- Ties a fixed steel ladder to a wall frame; one on each side of the ladder, at two levels.
- Ladder stile: 50 mm square tube, its middle 230 from the wall, or 228 at one pair of stays. The stay is welded to the stile's outer side.
- Wall: an M8 thread in the frame, 45 outside that side of the stile.
- Load: 1 kN to or from the wall.
- Nothing may stick out more than 5 in front of the stile, where climbers' hands pass.
- Space along the wall: 73 from the stile at the tightest place, where another wall stands across.
- 96 a year, painted with the ladder.

A single bent strip joins the two faces, which stand at right angles. I laser cut it from 10 mm S235, 50 wide, and bend it once with an inside radius of 15.

The long leg is 255, so it ends flush with the front of the stile (230 + 25), or 2 in front of it at the closer pair, and gives a weld along the full depth of the tube. The foot is 70 long, with a 9 mm hole at 45. The screw's head then sits on flat metal, clear of the bend, with 20 left beyond the hole.

A pull of 1 kN bends the foot between leg and screw, most at the screw, where the hole leaves 41 of the width: 1000 × 40 / (41 × 10² / 6) = 59 MPa. That leaves room for a harder jerk.

The hole is drilled after bending, so it keeps its distance from the leg. Tumbling takes off the sharp edges before the stay is welded on.

The part in CadQuery (millimetres):

```python
"""Ladder stay."""

import cadquery as cq

LIGHT = 10
CLEAR = {5: 5.5, 6: 6.6, 8: 9, 10: 11, 12: 13.5, 16: 17.5, 20: 22, 24: 26}
STILE = 50
STAND_OFF = 230
FLAT_W = 50
STAY_FOOT = 45
STAY_R = 15


def make_ladder_stay():
    high = STAND_OFF + STILE / 2
    base = STAY_FOOT + 25
    return (
        cq.Workplane("XZ")
        .polyline([(0, 0), (base, 0), (base, LIGHT), (LIGHT, LIGHT), (LIGHT, high), (0, high)])
        .close()
        .extrude(FLAT_W / 2, both=True)
        .edges(cq.selectors.NearestToPointSelector((LIGHT, 0, LIGHT)))
        .fillet(STAY_R)
        .edges(cq.selectors.NearestToPointSelector((0, 0, 0)))
        .fillet(STAY_R + LIGHT)
        .faces("<Z")
        .workplane(origin=(STAY_FOOT, 0, 0))
        .hole(CLEAR[8])
    )


result = make_ladder_stay()
```
